- Two of these hold each rear wheel of a tow tractor, one on either side, and shield it from feet.
- Datum: the axle's centre, 70 above the floor. x runs back, z up.
- Wheel: 140 diameter, 60 wide, on a fixed 25 mm pin. The cheeks' inner faces are 70 apart.
- The chassis ends in a vertical face at x −89, usable from z +10 to +98. Outboard, that face is only 10 wide.
- A curved cover plate joins each pair over the wheel, with its top at z +98.
- A plate that locks the pin is held by two M6 screws at x 31, z ±15, on the inboard cheek.
- Load: 4.8 kN on one wheel, shared by two cheeks.
- Room: nothing behind x +100.
- 800 a year.

At 800 a year, one shape for all four positions is worth having. Every cheek therefore carries the two M6 threads, though only the inboard ones use them.

It is laser-cut from 10 mm S235, matching the narrow chassis face it is welded to. That joint is 88 mm high. Half the wheel load on an 89 mm lever gives 2,400 × 89 / (10 × 88² / 6) = 17 MPa. The pin presses on its hole with 2,400 / (25 × 10) = 9.6 MPa.

The plate reaches 7 mm behind the tyre and down to 22 mm above the floor, so a shoe meets steel first. Its upper rear corner has a 96 mm radius, which the rolled cover follows. The axle holes are reamed in line after welding, because welding heat would pull finished holes out of line. The model shows them finished, at 25 mm; the laser cuts them at 23, which leaves 1 mm all round for boring and reaming.

The model, in build123d:

```python
"""Wheel cheek. x is counted from the tractor's nose and z from the floor, so the axle's centre is at x 1577, z 70."""

import math
from build123d import *

ADD = Mode.ADD
CUT = Mode.SUBTRACT


def sin(degrees):
    return math.sin(math.radians(degrees))


def tan(degrees):
    return math.tan(math.radians(degrees))


def grid(us, vs):
    return [(u, v) for u in us for v in vs]


def pair(size, middle=0):
    return (middle - size, middle + size)


FRAME_T = 10
KEEL_REAR = 80
SILL = 168
TAIL = 1488
AXLE_X = 1577
REAR_R = 70
WING_REAR = 1654
WING_LOW = 22
WING_R = 96
AXLE_D = 25
KEEPER_SCREWS = grid((31,), pair(15))


def plane(axis, where):
    """The sketch plane square to an axis: (y, z) on x, (x, z) on y, (x, y) on z."""
    return {"x": Plane.YZ.offset(where), "y": Plane.XZ.offset(-where), "z": Plane.XY.offset(where)}[axis]


def path(points, closed=False):
    """Lines through the points; a third number rounds that corner."""
    spots, edges, corners = [Vector(p[0], p[1]) for p in points], [], []
    for k, p in enumerate(points):
        here = spots[k]
        if len(p) < 3 or not p[2]:
            corners.append((here, None, here))
            continue
        a, b = (spots[k - 1] - here).normalized(), (spots[(k + 1) % len(spots)] - here).normalized()
        half = a.get_angle(b) / 2
        corners.append((here + a * (p[2] / tan(half)), here + (a + b).normalized() * (p[2] / sin(half) - p[2]), here + b * (p[2] / tan(half))))
    for k, (start, middle, end) in enumerate(corners):
        if middle is not None:
            edges.append(Edge.make_three_point_arc(start, middle, end))
        if (closed or k + 1 < len(corners)) and (corners[(k + 1) % len(corners)][0] - end).length > 1e-6:
            edges.append(Edge.make_line(end, corners[(k + 1) % len(corners)][0]))
    return Wire(edges)


def outline(points):
    return Face(path(points, closed=True))


def pad(axis, span, shape, mode=ADD):
    """Extrudes an outline between two places on an axis, or along a plane's normal."""
    base = axis.offset(span[0]) if isinstance(axis, Plane) else plane(axis, span[0])
    way = base.z_dir * (-1 if axis == "y" else 1) * math.copysign(1, span[1] - span[0])
    extrude(base * (shape if isinstance(shape, Face) else outline(shape)), abs(span[1] - span[0]), dir=way, mode=mode)


def rounds(axis, span, d, spots=((0, 0),), mode=ADD):
    """Round bosses on the spots, between two places on an axis."""
    base = axis.offset(sum(span) / 2) if isinstance(axis, Plane) else plane(axis, sum(span) / 2)
    with Locations(*[base.location * Pos(u, v) for u, v in spots]):
        Cylinder(d / 2, abs(span[1] - span[0]), mode=mode)


def holes(axis, span, d, spots=((0, 0),)):
    rounds(axis, span, d, spots, CUT)


with BuildPart() as part:
    span = pair(FRAME_T / 2)
    pad("y", span, [(TAIL, SILL), (WING_REAR, SILL, WING_R), (WING_REAR, WING_LOW, 4), (TAIL + 28, WING_LOW, 4), (TAIL + 9, KEEL_REAR), (TAIL, KEEL_REAR)])
    holes("y", span, AXLE_D, [(AXLE_X, REAR_R)])
    holes("y", span, 6, [(AXLE_X + u, REAR_R + v) for u, v in KEEPER_SCREWS])

result = part.part
```
